An insulating board with live copper bars hangs in front of a transformer's upper core clamp, under oil, and two of these parts hold it there. The clamp is a steel channel with a level top flange 55 mm deep. Measured from the flange's front edge at its top face, the back of the board lies 51 mm forward, and its M10 bolt 35 mm down. Reckon with 600 N on one bracket in any direction when the bars repel each other in a short circuit. The part sits in oil at up to 100 °C for the life of the transformer. With two to a transformer, the shop needs 600 a year.

The way from a level flange to an upright board is an L, so one bend in flat bar is enough. S235, 40 × 10 mm, welds directly to the clamp.

The level leg lies 44 mm deep on the flange, which gives two good side welds. It reaches forward until the face of the hanging leg is at 51 mm. That leg ends 55 mm down, 20 mm below the bolt.

The worst load is 600 N aslant at the bolt, square to the line from there to the bar's middle over the flange's edge. The bolt lies 51 mm forward of that point and 40 mm below it, so the lever is √(51² + 40²) = 65 mm. The load bends the bar with 600 N × 0.065 m = 39 N m. Over a section modulus of 667 mm³ that is 58 MPa, a quarter of yield.

The hole is tapped M10 through the full 10 mm, so the board is bolted from the front and no nut has to be held between board and clamp. The inside bend radius is 12 mm, more than the thickness, so the bar doesn't crack.

The model, in CadQuery:

```python
"""Link bracket. z = 0 is the flange's top face; y = 0 lies 24 mm behind the flange's front edge, and forward is -y."""

import cadquery as cq

BASE_H = 50
FLOOR_T = 6
TANK_FLOOR = BASE_H + FLOOR_T
CORE_Y = 1200
WINDOW_H = 450
PACKETS = [(170, 58), (150, 98), (120, 134), (90, 154), (50, 172)]  # width of the strips, depth of the stack
CORE_W = PACKETS[0][0]
YOKE_Z = (WINDOW_H + CORE_W) / 2  # from the coils' middle
FOOT_UNDER = 30
CORE_Z = TANK_FLOOR + FOOT_UNDER + CORE_W / 2 + YOKE_Z
COIL_H = 430
CLAMP_H = 120
TIE_Y = 120
LEAD_W = 40
LEAD_T = 6
LINK_Y = 980
LEAD_LAP = 60
LAP_Z = CORE_Z + COIL_H / 2 + LEAD_LAP
LINK_Z = (LAP_Z + 120, LAP_Z + 60, LAP_Z)
LINK_BRACKET_T = 10
BOARD_T = 19
CLAMP_TOP = YOKE_Z + CLAMP_H / 2
BAR_BEND = 12
BAR_END = 20


def link_bracket_path():
    """In y and z, from its lap on the upper clamp: forward, and down behind the link board."""
    board, bolt = LINK_Y + LEAD_T + BOARD_T - CORE_Y + TIE_Y, LINK_Z[1] - CORE_Z - CLAMP_TOP
    return [(BAR_END, LINK_BRACKET_T), (board, LINK_BRACKET_T), (board, bolt - BAR_END)]


*_, (board, tip) = path = link_bracket_path()
inside = board + LINK_BRACKET_T

part = (
    cq.Workplane("YZ")
    .polyline([*path, (inside, tip), (inside, 0), (BAR_END, 0)])
    .close()
    .extrude(LEAD_W / 2, both=True)
)
part = part.edges("|X and <Y and >Z").fillet(BAR_BEND + LINK_BRACKET_T)
part = part.edges(cq.selectors.NearestToPointSelector((0, inside, 0))).fillet(BAR_BEND)

bolt_hole = (
    cq.Workplane("XZ", origin=(0, board, tip + BAR_END))
    .circle(10 / 2)
    .extrude(-LINK_BRACKET_T)
)

result = part.cut(bolt_hole)
```
